- Guides four solid wires, 22 to 26 AWG, into cutting blades on a circuit board, under a 110 or LSA tool that strikes with 150 N.
- Datum: block's middle, on the board's top (mm).
- Blades: four in line at pitch 3.81, each turned 45 degrees to its wire. They are 3 wide and 0.4 thick from z 1.2 to 9.3, with a tail 0.8 wide below, barbed by 0.1, that goes through the board. The slit that grips the copper runs from z 5.4 to 8.
- The blades go in from above and must pass the blow to the board.
- Wires arrive as two twisted pairs and must stay put before the blow.
- Next blocks: 17 away in line, 13.8 sideways. Lid at z 15.2.
- UL 94 V-0. Quantity: 960,000 a year.

Wires must be held, steered and stopped, all from above, so every hollow opens up or down and a two-plate mould will do. PC V0 is tough enough for the blows.

- **Body:** 16.4 × 5 × 12 mm, tapering 0.5 degrees for release.
- **Slots:** 1.4 wide, with ribs a little over 0.4 mm thick at both ends that narrow them to 0.8. The ribs nip the insulation, so a laid wire stays while the tool is fetched. Above, each slot opens to 2.8 as a funnel and parts the pair.
- **Slot floor:** at z 5.6, just above the slit's lower end, so the wire always stops inside the slit.
- **Pockets:** 3.3 × 0.9 at the top, they leave the blade's tines free to spring. Two are turned one way and two the other, so the pairs' blades stand crosswise.
- **Base:** 1.2 thick. The blades' shoulders rest on it and pass the blow down. Its holes are 0.04 tighter than the tails.

The model, in CadQuery:

```python
"""Terminal block."""

import cadquery as cq

DRAFT = 0.5
GRIP = 0.04  # interference of the tails in their plastic
BLOCK_L, BLOCK_W, BLOCK_H, BLOCK_FLOOR = 16.4, 5, 12, 1.2
WIRE_PITCH, WIRE_SLOT, WIRE_Z, FUNNEL_W, FUNNEL_Z = 3.81, 1.4, 5.6, 2.8, 10.8
NIP_W, NIP_T = 0.8, 0.5  # ribs at both ends of a slot hold the laid wire by its insulation
BLADE_T = 0.4
BLADE_W = 3
BLADE_TAIL = 0.8
WAYS = [(WIRE_PITCH * (i - 1.5), 45 if i < 2 else -45) for i in range(4)]  # y and turn: the two pairs stand crosswise


def mirrored(points):
    """A line that is symmetric about x = 0, from its right half."""
    return [(-x, y) for x, y in reversed(points)] + points


block = (
    cq.Workplane("XY")
    .placeSketch(cq.Sketch().rect(BLOCK_W, BLOCK_L).vertices().fillet(0.6))
    .extrude(BLOCK_H, taper=DRAFT)
)

for width, reach in ((NIP_W, BLOCK_W), (WIRE_SLOT, BLOCK_W / 2 - NIP_T)):  # wire slots, with funnels that part the pairs
    outline = mirrored([(width / 2 - 0.05, WIRE_Z), (width / 2, FUNNEL_Z), (FUNNEL_W / 2, BLOCK_H)])
    slots = (
        cq.Sketch()
        .push([(y, 0) for y, _ in WAYS])
        .polygon(outline + outline[:1])
        .reset()
        .vertices("<Y")
        .fillet(0.3)
    )
    block = block.cut(cq.Workplane("YZ", origin=(-reach, 0, 0)).placeSketch(slots).extrude(2 * reach))

places = [cq.Location((0, y, 0), (0, 0, 1), turn) for y, turn in WAYS]

# blade pockets
pockets = cq.Sketch().push(places).rect(BLADE_W + 0.3, BLADE_T + 0.5).reset().vertices().fillet(0.25)
block = block.cut(
    cq.Workplane("XY", origin=(0, 0, BLOCK_H)).placeSketch(pockets).extrude(BLOCK_FLOOR - BLOCK_H, taper=DRAFT)
)

tails = cq.Sketch().push(places).rect(BLADE_TAIL - GRIP, BLADE_T).reset()
block = block.cut(cq.Workplane("XY").placeSketch(tails).extrude(BLOCK_FLOOR))

result = block
```
